- Holds a worm in mesh with its wheel in a camera head's drive. From the worm's middle: x along it, y away from the wheel, z up.
- Bearings: 16 mm across, 5 wide, outer faces at x ±20.5. Thrust up to 430 N.
- The worm's thread is 11.4 mm across and goes in from one end.
- Wheel: radius 22.2, 6 thick, axis parallel to z at y −26. A magnet ring under it reaches down to z −4. A 1.5 mm high sensor must face it at y −7.7, about 0.5 mm away.
- The carrier rests on a face at z −10.5 and swings there on a shoulder screw at (11.5, −3). A sprung one sits at (−11.5, −3). Both have M4 threads, 4.5 long.
- Free height: to z 10. A wall with a bevelled edge takes the corner beyond y −8 and above z 5.5.
- 3,000 a year.

Both bearings must share one line, so a single U-shaped piece holds them. It is sawn from an extruded 6061 profile, milled open and bored at each end. The lips of both cheeks are bored in one pass, and set the line for the seats.

Each cheek is 6 mm thick: a 5 mm seat and a 1 mm lip. The lip's 13 mm bore lets the thread through and leaves 68 mm² to carry thrust, 430 / 68 = 6 MPa.

The cheeks stand 29 mm apart. At their edge toward the wheel, the rim is 29.7 mm wide, so a 1.3 mm bevel there makes room. The upper corners have a 9 mm radius to pass the wall.

The base is 4.5 mm thick, as long as the screws' thread. Its upper face lies at z −6, right for a 1.5 mm sensor to sit 0.5 mm from the magnet. The lips' 13 mm bore runs on through this face and leaves a groove 5 mm wide and 0.5 mm deep, so the worm's thread clears the base by 6.5 − 5.7 = 0.8 mm. The groove also takes up to 0.4 mm off one side of the screw holes. The screws have a 0.7 mm neck under the shoulder, so 4.5 − 0.7 − 0.4 = 3.4 mm of thread holds there, less than one diameter of M4. It is enough: even the whole thrust, pulling on one screw, would shear it at only 430 / (π × 4 × 3.4 / 2) = 20 MPa, a tenth of what 6061-T6 bears.

The model, in FreeCAD:

```python
"""Worm carrier."""

import FreeCAD as App
import Part
from FreeCAD import Vector

WORM_BEARING = (5, 8.5, 16, 5)
CARRIER_DROP, CARRIER_BASE, CHEEK_R, CHEEK_IN, CHEEK_OUT, CHEEK_LIP_D = 10.5, 4.5, 9.5, 14.5, 20.5, 13
CARRIER_HOLES = [(11.5, -3), (-11.5, -3)]
DOWN = Vector(0, 0, -1)
X = Vector(1, 0, 0)


def bore(d, depth, point, way):
    return Part.makeCylinder(d / 2, depth, point, way)


def seat(d, depth, point, way, lead=0.3):
    """A reamed or bored hole with its lead-in."""
    return bore(d, depth, point, way).fuse(Part.makeCone(d / 2 + lead, d / 2, lead, point, way))


CHEEK_BEVEL = 1.3  # clears the wheel's rim
CHEEK_GAP = [(CHEEK_IN + CHEEK_BEVEL, -CHEEK_R), (CHEEK_IN, CHEEK_BEVEL - CHEEK_R), (CHEEK_IN, CHEEK_R), (-CHEEK_IN, CHEEK_R), (-CHEEK_IN, CHEEK_BEVEL - CHEEK_R), (-CHEEK_IN - CHEEK_BEVEL, -CHEEK_R)]

# about the worm's axis; the wheel lies toward -y
carrier = Part.makeBox(2 * CHEEK_OUT, 2 * CHEEK_R, CARRIER_DROP + CHEEK_R, Vector(-CHEEK_OUT, -CHEEK_R, -CARRIER_DROP))
top_edges = [e for e in carrier.Edges if e.CenterOfMass.z > CHEEK_R - 0.01 and abs(e.CenterOfMass.x) < 0.01]
top_edges = [e for e in top_edges if e.Length > 2 * CHEEK_OUT - 0.01]
carrier = carrier.makeFillet(CHEEK_R - 0.5, top_edges)

floor = CARRIER_BASE - CARRIER_DROP
points = [Vector(x, y, floor) for x, y in CHEEK_GAP]
gap = Part.Face(Part.makePolygon(points + points[:1])).extrude(Vector(0, 0, CHEEK_R - floor))
carrier = carrier.cut(gap)

for way in (X, -X):
    carrier = carrier.cut(seat(WORM_BEARING[2], WORM_BEARING[3], way * -CHEEK_OUT, way))
carrier = carrier.cut(bore(CHEEK_LIP_D, 2 * CHEEK_OUT, X * -CHEEK_OUT, X))

for x, y in CARRIER_HOLES:
    carrier = carrier.cut(bore(4, CARRIER_BASE, Vector(x, y, floor), DOWN))

result = carrier.removeSplitter()
Part.show(result)
```
